Inside the dry forearm of an underwater arm, one frame carries both drives and their boards. Its rear face, at 0, lies on the forearm cap, in a 31 mm bore; a tube with a 28.4 mm bore clamps it from 4.5 mm forward, and a 1.5 mm pin at 13 mm radius sets its angle. Two gearmotors, 13 mm across and 52 mm long, have their faces at 36 mm and their axes 7.6 mm to one side and 6.5 mm to the other; each has a 5.5 mm boss and two M1.6 threads 10 mm apart. Three 3 x 6 x 2 mm bearings, on those axes and the centre, lie at 37 to 39 mm. A 20.5 mm gear bridge stands at 39 mm on four M1.6 screws, 6.6 x 16.2 mm apart, and pulls forward with 600 N. Two boards, 28 x 20 mm, screw on 21 mm apart, 8.4 mm either side of the axis. A 5 x 5 mm encoder reader, 2 mm thick, sits near the front rim at 34.2 to 39.2 mm, its inner face 11.8 mm off the axis, opposite the pin and a quarter turn from the motors. The magnet ring that it reads, 26.6 mm across, turns from 39.6 mm forward. Leads pass to the rear. 200 a year.

The motors nearly fill the tube, so the frame is what is left between them: a rear flange, a spine and a motor plate in one piece. It is turned from aluminium 6061-T6 and then milled out. One piece keeps the three bearing seats true to the flange.

The flange is 30.8 mm across and 4.5 mm thick, and the tube's end clamps it. The plate is 28.3 mm across and is guided by the tube's bore. The spine measures 9 x 14 mm, but both 13.5 mm motor rooms cut into it and leave an I shape of about 50 mm², or 38 at the boards' screw holes. At 600 N that is 16 MPa. The flange works harder: two spokes between the cable windows carry the pull to its rim. Each is 4.4 mm wide and 4.5 mm thick where 300 N bend it on a lever of 6 mm, which gives about 120 MPa, under half of the alloy's yield of 275 MPa.

The motor rooms run on through the flange, because the motors are longer than the frame. Four 5 mm windows beside them let the leads through. Bosses on the spine's two edges carry the boards. A shallow 20.55 mm recess in the plate centres the gear bridge, and a slot at the rim takes the reader and its lead.

CAD program (CadQuery, mm):

```python
"""Chassis. Flange, spine and motor plate: both gearmotors lie beside the spine, both boards on its bosses."""

import math
import cadquery as cq

COLLAR_D = 40
COLLAR_R = COLLAR_D / 2
PLAY = 0.05  # added to the recess that centres the gear bridge
GLUE_GAP = 0.02  # in seats that take retaining compound
FORE_TUBE_AT = 61.5
TUBE_SPIGOT_L = 9
SPRING_PIN_D = 1.5
DRIVER_HOLES = 21
CHASSIS_AT, CHASSIS_FLANGE_D, CHASSIS_D = 48, 30.8, 28.3
CHASSIS_PIN_R = 13
MOTOR_FACE, PLATE_FACE, PLATE_RIM = 84, 87, 0.3
MOTOR_ROOM = 13.5
MOTOR_BOSS = 5.5
MOTOR_SCREWS = 10
LEAD_WAY = (9.3, 6.3)
M1_6_HOLE, M1_6_SINK_D, MOTOR_SINK_DEEP = 1.7, 3.2, 1.7
SPINE_W, SPINE_H, BOSS_D, BOSS_TOP, BOSS_DEEP = 9, 14, 4.4, 8.4, 4.4
FORE_BOARD_AT = 67.8
WINDOW_AT, WINDOW_D, THROAT_W = (4.5, 9.5), 5, 3.5  # four cable windows, open to the motors' rooms
MODULE = 0.4
PINION_Z = 15
GEAR_Z = 17
RING_Z = 53
SHIFT = 0.25  # profile shift of the pinions and the ring gear
WRIST_MOTOR_AT = MODULE * (RING_Z - PINION_Z) / 2
JAW_MOTOR_AT = MODULE * ((PINION_Z + GEAR_Z) / 2 + SHIFT)
MOTOR_SPOTS = ((WRIST_MOTOR_AT, 0), (-JAW_MOTOR_AT, 0))
TAIL_BEARING = (3, 6, 2)
TAIL_AT, TAIL_ROOM_D, TAIL_ROOM_DEEP = PLATE_FACE - TAIL_BEARING[2], 4.5, 0.3
BRIDGE_D = 20.5
WRIST_READER_R = 11.8
READER_SEAT = (10, 5)
CARRIER_SCREWS = (6.6, 16.2)  # four M1.6 that hold the gear bridge


def z(station):
    return station - CHASSIS_AT


def turned(points):
    """A turned piece from its half section, corners (radius, z)."""
    return cq.Workplane("XZ").polyline(points).close().revolve(360, (0, 0, 0), (0, 1, 0))


def tapped(d, pitch, depth):
    """A blind tapped hole: the thread, and one and a half pitches of core hole under it."""
    core, thread = (d - pitch) / 2, depth - 1.5 * pitch
    return turned([(0, -depth - core * math.tan(math.radians(20))), (core, -depth), (core, -thread),
                   (d / 2, -thread), (d / 2, 0), (0, 0)])


def chassis_blank():
    """The chassis as turned; z = 0 is its rear face."""
    flange_r, body_r = CHASSIS_FLANGE_D / 2, CHASSIS_D / 2
    pilot, bore, seat = (BRIDGE_D + PLAY) / 2, (TAIL_BEARING[1] + GLUE_GAP) / 2, z(TAIL_AT)
    return turned([(0, 0), (flange_r - 0.3, 0), (flange_r, 0.3), (flange_r, flange), (body_r, flange),
                   (body_r, rim - 0.3), (body_r - 0.3, rim), (pilot, rim), (pilot, face),
                   (bore + 0.2, face), (bore, face - 0.2), (bore, seat), (TAIL_ROOM_D / 2, seat),
                   (TAIL_ROOM_D / 2, seat - TAIL_ROOM_DEEP), (0, seat - TAIL_ROOM_DEEP)])


def windows():
    """Middle of each cable window and the end of its throat; the spoke left between two windows carries the gear bridge's pull to the flange's rim."""
    return [[(a * x, b * y) for x, y in (WINDOW_AT, LEAD_WAY)] for a in (-1, 1) for b in (-1, 1)]


def motor_screw_spots():
    return [(x, side * MOTOR_SCREWS / 2) for x, _ in MOTOR_SPOTS for side in (-1, 1)]


flange, plate, face = z(FORE_TUBE_AT - TUBE_SPIGOT_L), z(MOTOR_FACE), z(PLATE_FACE)
rim = face + PLATE_RIM

chassis = chassis_blank().cut(
    cq.Workplane("XY", origin=(0, 0, flange)).circle(COLLAR_R).rect(SPINE_W, SPINE_H).extrude(plate - flange)
)

thread = tapped(2, 0.4, BOSS_DEEP).val()
for side in (-1, 1):
    board = cq.Plane(origin=(0, side * BOSS_TOP, z(FORE_BOARD_AT)), xDir=(0, 0, 1), normal=(0, side, 0))
    spots = cq.Workplane(board).rarray(DRIVER_HOLES, 1, 2, 1)
    bosses = spots.circle(BOSS_D / 2).extrude(SPINE_H / 2 - BOSS_TOP)
    threads = spots.eachpoint(lambda spot: thread.moved(spot), useLocalCoordinates=True)
    chassis = chassis.union(bosses).cut(threads)

for (x0, y0), (x1, y1) in windows():
    length = math.hypot(x1 - x0, y1 - y0) + THROAT_W
    angle = math.degrees(math.atan2(y1 - y0, x1 - x0))
    window = cq.Workplane("XY").center(x0, y0).circle(WINDOW_D / 2).extrude(flange)
    throat = (
        cq.Workplane("XY")
        .center((x0 + x1) / 2, (y0 + y1) / 2)
        .slot2D(length, THROAT_W, angle)
        .extrude(flange)
    )
    chassis = chassis.cut(window).cut(throat)

chassis = (
    chassis
    .cut(cq.Workplane("XY").center(0, -CHASSIS_PIN_R).circle(SPRING_PIN_D / 2).extrude(flange))
    .cut(cq.Workplane("XY").pushPoints(MOTOR_SPOTS).circle(MOTOR_ROOM / 2).extrude(plate))
    .cut(cq.Workplane("XY").pushPoints(MOTOR_SPOTS).circle(MOTOR_BOSS / 2).extrude(rim))
    .cut(
        cq.Workplane("XY", origin=(0, 0, z(TAIL_AT)))
        .pushPoints(MOTOR_SPOTS)
        .circle((TAIL_BEARING[1] + GLUE_GAP) / 2)
        .extrude(TAIL_BEARING[2] + PLATE_RIM)
    )
)

chassis = (
    chassis
    .copyWorkplane(cq.Workplane("XY", origin=(0, 0, rim)))
    .pushPoints(motor_screw_spots())
    .cboreHole(M1_6_HOLE, M1_6_SINK_D, MOTOR_SINK_DEEP + PLATE_RIM, rim - plate)
    .copyWorkplane(cq.Workplane("XY", origin=(0, 0, face)))
    .rarray(*CARRIER_SCREWS, 2, 2)
    .hole(1.6, face - plate)
)

# seat of the encoder reader, and the way for its lead
chassis = chassis.cut(
    cq.Workplane("XY", origin=(0, WRIST_READER_R + READER_SEAT[1] / 2, plate))
    .slot2D(*READER_SEAT)
    .extrude(rim - plate)
)

result = chassis
```
